The electronics of a field robot stand on a deck between two chassis rails and need a housing. Origin: centre line, mid-length, floor.
- Four fixed tabs face it at x ±121, with M6 screws from outside at y ±400, height 498.
- The deck is 224 mm wide. The electronics reach y ±430 and a height of 619. Two plates cross under the deck at y ±370, up to height 459. Frame tubes limit the length to y −543 and 545; the height limit is 700.
- The top must stay open for hands, and take a customer's lid on M4 screws.
- The front, toward −y, carries a 96 mm antenna, a stop and a start button, all in 22.3 mm holes. They may not stand above the top. Below them a guard strip, 24 mm high and 3 mm thick, goes on with two M6 screws at x ±60, height 508.
- On each side leads pass at y −307, −265 and 170 (height 509) and at y 270 (height 596), in grommets for 16 mm holes. It must lift off with them plugged in.
- Outdoor use; ten a year.

One folded blank makes top, both sides and both ends. It is 2 mm 5052, which folds well and keeps the shell light enough to lift. The four corner seams are TIG-welded and dressed.

It is 240 mm wide, 1 mm clear of each tab, and 1,060 mm long. A slotted shim fills the gap at each tab screw, which would otherwise pull the side outward. The top is at 630 mm, 9 mm over the tallest electronics once the sheet is counted. An opening of 184 × 690 mm leaves a rim for eight M4 clinch nuts. Until a lid is on, rain falls through it onto the electronics, and the robot must stay out of the wet. The lid is asked of the customer: 230 × 718 mm, which just fits the flat top, and 5 mm thick, as its screws stand up to 320 mm apart. A soft flat seal covers the whole rim, and sealing washers lie under the screws. The lid must be plastic, since metal would screen the radio's aerial, which stands under the opening; its eight holes are 5.5 mm, because plastic grows more than aluminium in the sun.

Both ends slope at 33° to short upright lips. The three 22.3 mm holes lie 85 mm apart on the front slope, 119 mm down it. There the 40 mm high antenna stays below the top, and the buttons face whoever stands in front.

Each lead hole is 16 mm, with an 11 mm slot down to the lower edge, so the shell lifts straight off once the tab screws and the slit grommets are out and the antenna and both buttons are unplugged. Under the hole at height 596 the slot is about 125 mm long and would let in driven rain: on both sides weatherproof tape, 30 mm wide, shuts it from the grommet down to the chassis rail, which shelters the rest. The tape is peeled off before the shell is lifted, and renewed afterwards. The model shows these slots open, without the tape. M6 clinch nuts take the screws of the tabs and the guard strip, since nobody can hold a nut inside.

The part in FreeCAD (millimetres):

```python
"""Shell. The holes of the lid's nuts are broken on top, where no nut is clinched."""

import math
import FreeCAD as App
import Part
from FreeCAD import Vector

sin = lambda degrees: math.sin(math.radians(degrees))
cos = lambda degrees: math.cos(math.radians(degrees))
tan = lambda degrees: math.tan(math.radians(degrees))
X, Y, Z = Vector(1, 0, 0), Vector(0, 1, 0), Vector(0, 0, 1)
SIDES = (-1, 1)  # left, right
ENDS = (-1, 1)  # near, far
STEEL_T = 3
ALU_T = 2
CLINCH = {4: (5.4, 7.9, 2), 6: (8.7, 11, 4)}  # self-clinching nuts: hole, body, height
GROMMETS = {"Lip": (12, 5), "Shell": (16, 11), "Arm": (20, 8), "Large": (28, 22)}  # hole, bore; each is slit, and goes round its lead after the plug has passed
PANEL_HOLE = 22.3  # IEC 60947-5-1 mounting hole
EDGE_BREAK = 0.3
FORK_GAP = 1
FRAME_X = 146
TUBE_D = 22
RAIL_Z = 470
POST_Y = 440
MOUNT_H = 30
TAB_Y = 400
TAB_SCREW_Z = 498
TAB_X = FRAME_X - TUBE_D - STEEL_T
SHELL_HALF = TAB_X - FORK_GAP
SHELL_SLOT = 11  # each lead's hole opens to the flank's lower edge, so that the shell lifts off the plugged harness; tape shuts the two long slots
SHELL_TOP, SHELL_FLAT, SHELL_END, PANEL_ANGLE, SHELL_LIP_Z, SHELL_FOOT = 630, 362, 530, 33, 496, 462
SHELL_SEAM = 0.6  # root gap of the corner seams, which are TIG-welded shut and dressed; they are drawn open
SHELL_EAVE = SHELL_TOP - (SHELL_END - SHELL_FLAT) * tan(PANEL_ANGLE)
OPENING = (184, 690)
LID_NUTS = [(side * 104, y) for side in SIDES for y in (-320, 0, 320)] + [(0, end * 352) for end in ENDS]  # for a lid, which this prototype lacks
LIP_HOLE_D, LIP_HOLE_X, LIP_HOLE_Z = 10, 20, 507  # two spare holes in the far lip
HEAD_BAR_Z = 508
HEAD_SCREW_X = 60
PANEL_ROW = 119
BUTTON_X = 85
MOUNT_Z = RAIL_Z - TUBE_D / 2
DECK_Z = MOUNT_Z + MOUNT_H + ALU_T
CONTROLLER_Y = (-285, 190)  # the two motor controllers, of which the far one is turned round
MOTOR_PLUG_Y, ENCODER_PLUG_Y, PLUG_Z = 20, -22, 18  # from the middle of a controller's foot
SHELL_GROMMETS = [
    (CONTROLLER_Y[0] + MOTOR_PLUG_Y, DECK_Z + PLUG_Z),
    (CONTROLLER_Y[0] + ENCODER_PLUG_Y, DECK_Z + PLUG_Z),
    (CONTROLLER_Y[1] - MOTOR_PLUG_Y, DECK_Z + PLUG_Z),
    (270, 596),
]


def on_panel(x):
    """The point on the near panel's row of dome and buttons, and the way out of the panel."""
    normal = Vector(0, -sin(PANEL_ANGLE), cos(PANEL_ANGLE))
    return Vector(x, -SHELL_FLAT - PANEL_ROW * cos(PANEL_ANGLE), SHELL_TOP - PANEL_ROW * sin(PANEL_ANGLE)), normal


def outline(points, radii=None):
    """The face within a closed line of points, with its corners rounded to the radii."""
    radii = radii or [0] * len(points)
    edges, corners = [], []
    for k, (p, radius) in enumerate(zip(points, radii)):
        if not radius:
            corners.append((p, p))
            continue
        into = (p - points[k - 1]).normalize()
        out = (points[(k + 1) % len(points)] - p).normalize()
        half = math.degrees(into.getAngle(out)) / 2
        start, end = p - into * (radius * tan(half)), p + out * (radius * tan(half))
        middle = p + (out - into).normalize() * (radius / cos(half) - radius)
        corners.append((start, end))
        edges.append((k, Part.Arc(start, middle, end).toShape()))
    arcs = dict(edges)
    line = []
    for k, (start, end) in enumerate(corners):
        if k in arcs:
            line.append(arcs[k])
        line.append(Part.LineSegment(end, corners[(k + 1) % len(corners)][0]).toShape())
    return Part.Face(Part.Wire(line))


def folded(line, t, normal):
    """The section of a sheet that lies to the left of a line of points, with bends of inner radius t."""
    ways = [(b - a).normalize() for a, b in zip(line, line[1:])]
    lefts = [normal.cross(way) for way in ways]
    mitres = [lefts[0]] + [(a + b) * (1 / (1 + a.dot(b))) for a, b in zip(lefts, lefts[1:])] + [lefts[-1]]
    other = [p + mitre * t for p, mitre in zip(line, mitres)]
    turns = [a.cross(b).dot(normal) for a, b in zip(ways, ways[1:])]
    near = [0] + [2 * t if turn > 0 else t for turn in turns] + [0]
    far = [0] + [t if turn > 0 else 2 * t for turn in turns] + [0]
    return outline(line + other[::-1], near + far[::-1])


def both_ends(points):
    """The points of the far end, and then those of the near end in reverse."""
    return points + [Vector(p.x, -p.y, p.z) for p in points[::-1]]


def pierce(piece, places, d, depth):
    """Holes that reach depth to both sides of each place."""
    return piece.cut([Part.makeCylinder(d / 2, 2 * depth, point - way * depth, way) for point, way in places])


def brushed(blank, t):
    """A sheet piece that is too large to tumble, with its cut edges broken. Small holes and those of clinch nuts stay sharp."""
    rims = [face for face in blank.Faces if isinstance(face.Surface, Part.Plane) and 2 * face.Area < t * sum(edge.Length for edge in face.Edges)]
    circles = [edge for edge in blank.Edges if isinstance(edge.Curve, Part.Circle)]
    rounds = [edge for edge in circles if edge.Curve.Radius > 3.1 and abs(2 * edge.Curve.Radius - CLINCH[6][0]) > 0.01]
    return blank.makeChamfer(EDGE_BREAK, [edge for face in rims for edge in face.Edges if edge.Length > 1.1 * t] + rounds)


def shell_blank():
    """One blank: the top, both flanks and both panels. Its origin is the middle of the top."""
    eave, lip, foot = SHELL_EAVE - SHELL_TOP, SHELL_LIP_Z - SHELL_TOP, SHELL_FOOT - SHELL_TOP
    fold, relief = SHELL_FLAT - 2 * ALU_T, 4 * ALU_T  # where the flanks' bends end, and the notch beside them
    shoulder = -relief * tan(PANEL_ANGLE)

    half = SHELL_HALF - ALU_T - SHELL_SEAM
    ridge = both_ends([Vector(-half, SHELL_END, lip), Vector(-half, SHELL_END, eave), Vector(-half, SHELL_FLAT, 0)])
    piece = folded(ridge, ALU_T, X).extrude(X * (2 * half))

    # room for the flanks' bends, to 5 mm down each panel
    down_panel = Vector(0, cos(PANEL_ANGLE), -sin(PANEL_ANGLE))
    off_panel = Vector(0, sin(PANEL_ANGLE), cos(PANEL_ANGLE))
    for side in SIDES:
        corner = Vector(side * SHELL_HALF - 6, SHELL_FLAT, 0) + down_panel * 5
        piece = piece.cut(outline(both_ends([corner + off_panel * 6, corner - off_panel * 6])).extrude(X * 12))

    channel = [Vector(x, -fold, z) for x, z in ((SHELL_HALF, shoulder), (SHELL_HALF, 0), (-SHELL_HALF, 0), (-SHELL_HALF, shoulder))]
    piece = piece.fuse(folded(channel, ALU_T, -Y).extrude(Y * (2 * fold))).removeSplitter()
    flank = [(SHELL_FLAT + relief, shoulder), (SHELL_END, eave), (SHELL_END, lip), (POST_Y, foot)]
    for side in SIDES:
        face = outline(both_ends([Vector(side * SHELL_HALF, y, z) for y, z in flank]))
        piece = piece.fuse(face.extrude(X * (-side * ALU_T))).removeSplitter()

    x, y = OPENING[0] / 2, OPENING[1] / 2
    opening = outline([Vector(-x, -y, 0), Vector(x, -y, 0), Vector(x, y, 0), Vector(-x, y, 0)], [4] * 4)
    piece = piece.cut(opening.extrude(Z * -ALU_T))

    down = Vector(0, 0, -SHELL_TOP)
    piece = pierce(piece, [(Vector(x, y, 0), Z) for x, y in LID_NUTS], CLINCH[4][0], ALU_T)
    buttons = [on_panel(x) for x in (-BUTTON_X, 0, BUTTON_X)]
    piece = pierce(piece, [(down + point, way) for point, way in buttons], PANEL_HOLE, ALU_T)
    piece = pierce(piece, [(down + Vector(side * HEAD_SCREW_X, -SHELL_END, HEAD_BAR_Z), Y) for side in SIDES], CLINCH[6][0], ALU_T)
    piece = pierce(piece, [(down + Vector(side * LIP_HOLE_X, SHELL_END, LIP_HOLE_Z), Y) for side in SIDES], LIP_HOLE_D, ALU_T)
    piece = pierce(piece, [(down + Vector(0, end * TAB_Y, TAB_SCREW_Z), X) for end in ENDS], CLINCH[6][0], SHELL_HALF)

    radius, w = GROMMETS["Shell"][0] / 2, SHELL_SLOT / 2
    drop = math.sqrt(radius ** 2 - w ** 2)  # from the hole's centre to where the slot begins
    for y, z in SHELL_GROMMETS:
        centre = down + Vector(-SHELL_HALF, y, z)
        start, end = centre + Vector(0, -w, -drop), centre + Vector(0, w, -drop)
        arc = Part.Arc(start, centre + Z * radius, end).toShape()
        slot = Part.makePolygon([end, centre + Vector(0, w, foot), centre + Vector(0, -w, foot), start])
        piece = piece.cut(Part.Face(Part.Wire([arc] + slot.Edges)).extrude(X * (2 * SHELL_HALF)))
    return piece


piece = brushed(shell_blank(), ALU_T)
result = piece.makeChamfer(EDGE_BREAK, [edge for edge in piece.Edges if len(edge.Vertexes) == 1 and edge.CenterOfMass.z > -0.01])
Part.show(result)
```
